The return roller of a rubber track turns at about 210 rpm on two 6204 bearings (20 mm bore, 14 mm wide, inner ring 28.6 mm across) around an axle that stands still. From the axle's middle, the bearings' outer faces lie at ±52 mm, a loose 5 mm spacer follows on each side, and flat 6 mm brackets at ±57 mm are bolted to the axle's ends with M10 x 20 bolts. The roller carries about 300 N amid mud and water, mechanics must be able to change its bearings, and 400 axles a year are needed.

At 300 N strength is no issue; the bearings and brackets set the sizes. The axle is 114 mm long, so its ends meet the brackets. Its middle is 25 mm thick and ends in shoulders at ±38 mm, where the bearings stop. A shoulder of 25 mm touches only the inner ring.

The seats are ground to 20.01 mm for a light press fit, so the rings do not creep but can still be pulled off. A 1 mm chamfer at each end starts the bearing.

The bolts reach 14 mm past the brackets, and the M10 threads are 18 mm deep, so no bolt bottoms. I turn the axle from C45, which grinds well and holds a thread that is undone for service. It is zinc plated with the seats masked, since plating would change the fit.

The model, in OpenSCAD:

```openscad
// Roller axle.

$fn = 96;

PITCH = 1.5;  // M10
BEARING_BORE = 20;
BEARING_W = 14;
JOURNAL = BEARING_BORE + 0.01;  // k5
ROLLER_HALF = 52;
ROLLER_SPAN = 57;
eps = 0.01;

shoulder = ROLLER_HALF - BEARING_W;

// A round piece that is alike at both ends, from the (radius, z) outline of its upper half.
module both_ends(points) {
    lower = [for (i = [len(points) - 1 : -1 : 0]) [points[i][0], -points[i][1]]];
    rotate_extrude() polygon(concat(points, lower));
}

// A blind thread down from z = 0, with its longer core hole and the drill's point.
module tapped_end(d, depth) {
    core = (d - PITCH) / 2;
    bottom = depth + 3 * PITCH;
    rotate_extrude()
        polygon([
            [0, eps],
            [d / 2, eps],
            [d / 2, -depth],
            [core, -depth],
            [core, -bottom],
            [0, -bottom - core * tan(31)]
        ]);
}

difference() {
    both_ends([
        [12.5, shoulder],
        [JOURNAL / 2, shoulder],
        [JOURNAL / 2, ROLLER_SPAN - 1],
        [9, ROLLER_SPAN],
        [0, ROLLER_SPAN]
    ]);
    for (end = [0, 1])
        mirror([0, 0, end])
            translate([0, 0, ROLLER_SPAN])
                tapped_end(10, 18);
}
```
